- Joins two hollow rings into one floor roller for a pool cleaner, and is the axle on which that roller turns.
- Datum: the roller's middle, on its axis; the part is symmetrical about it.
- The axle turns in an open clip, 22 mm wide, with a 10.3 mm bore and a 9.2 mm mouth. It is pushed in by hand.
- The rings are cups, 27.5 mm outside and 23.5 mm inside, whose open ends face each other at 11.3 from the middle.
- Inside each cup is a snap seat between a bead ending at 12.6 and a shoulder at 15.3.
- The cups must fill with water quickly; trapped air would lift the roller off the floor.
- Light load, steady rolling in sandy water.
- 80,000 a year.

The cups need something firm in their snap seats, and the clip needs a journal. The spool is therefore a 10 mm axle with a disc at each end.

Each disc runs from 12.8 to 15.3 mm off the middle, so the ring's bead snaps behind it with 0.2 mm to spare. At 23.58 mm across, it is a light press in the 23.5 mm cup and holds the ring true. The disc's inner face slopes down to the axle.

Two flats, 18 mm apart, cut each disc. They leave openings through which water enters the cup and air leaves it.

HDPE slides well in water and gives a little as the rings snap on. The mould parts along the axis. A slide at each end cores the axle with a hole that tapers from 5.4 mm at its mouth to 4.9 mm, leaving walls of 2.4 to 2.5 mm and a thin web in the middle. A solid 10 mm axle would shrink unevenly and run out of round.

The part in build123d (millimetres):

```python
"""Roller spool. The roller's axle, with a disc at each end that carries a ring. Two flats on each disc let the ring flood."""

from build123d import *

DRAFT = 0.6
GRIP = 0.08  # interference of a press fit between plastics
SKIRT_W = 53.6
ROLLER_D = 27.5
ROLLER_RING_W = 15.5
ROLLER_AXLE_D = 10
RING_WALL = 2
DISC_FROM = 1.5
DISC_TO = 4
DISC_FLAT = 9
ROLLER_GAP = SKIRT_W - 2 * ROLLER_RING_W


def outline(points, plane=Plane.XY):
    """A face through corners (u, v), rounded corners (u, v, radius), arcs via() and lists of spline points."""
    edges, rounds, last, middle = [], [], None, None
    at = lambda p: Vector(p[0], p[1])
    for p in [*points, points[0][0] if isinstance(points[0], list) else points[0][:2]]:
        if p[0] == "via":
            middle = at(p[1:])
            continue
        here = at(p[0] if isinstance(p, list) else p)
        if last is not None and (here - last).length > 1e-6:
            edges.append(Edge.make_line(last, here) if middle is None else Edge.make_three_point_arc(last, middle, here))
        if isinstance(p, list):
            edges.append(Edge.make_spline([at(q) for q in p]))
            here = at(p[-1])
        elif len(p) == 3:
            rounds.append((here, p[2]))
        last, middle = here, None
    face = Face(Wire(edges))
    for corner, radius in rounds:
        face = face.fillet_2d(radius, [face.vertices().sort_by_distance(corner)[0]])
    return plane * (face if face.normal_at().Z > 0 else -face)


def disc(d, at=(0, 0), plane=Plane.XY):
    return plane * Pos(*at) * Face(Wire.make_circle(d / 2))


def level(w):
    return Plane.XY.offset(w)


def drafted(face, depth, draft=DRAFT):
    """An extrusion that narrows away from its face (widens, if the draft is negative); a negative depth goes backward."""
    face = face if depth > 0 else -face
    way = face.normal_at() * abs(depth)
    return Solid.extrude_taper(face, way, draft) if draft else Solid.extrude(face, way)


def half_section(points):
    """An outline in (r, z), to be revolved about z."""
    return outline(points, Plane.XZ)


def spool_bores():
    return [drafted(disc(5.4, plane=level(way * (ROLLER_GAP / 2 + DISC_TO))), -way * (ROLLER_GAP / 2 + DISC_TO - 1), 1) for way in (-1, 1)]


r, half = ROLLER_D / 2 - RING_WALL + GRIP / 2, ROLLER_GAP / 2
with BuildPart() as spool:
    revolve(half_section([(0, 0), (ROLLER_AXLE_D / 2, 0), (ROLLER_AXLE_D / 2, half - 0.1), (r - 1, half + DISC_FROM - 0.08),
                          (r, half + DISC_FROM), (r, half + DISC_TO - 0.6), (r - 0.6, half + DISC_TO), (0, half + DISC_TO)]))
    mirror(about=Plane.XY)
    add(spool_bores(), mode=Mode.SUBTRACT)
    Box(ROLLER_D, 2 * DISC_FLAT, SKIRT_W, mode=Mode.INTERSECT)

result = spool.part
```
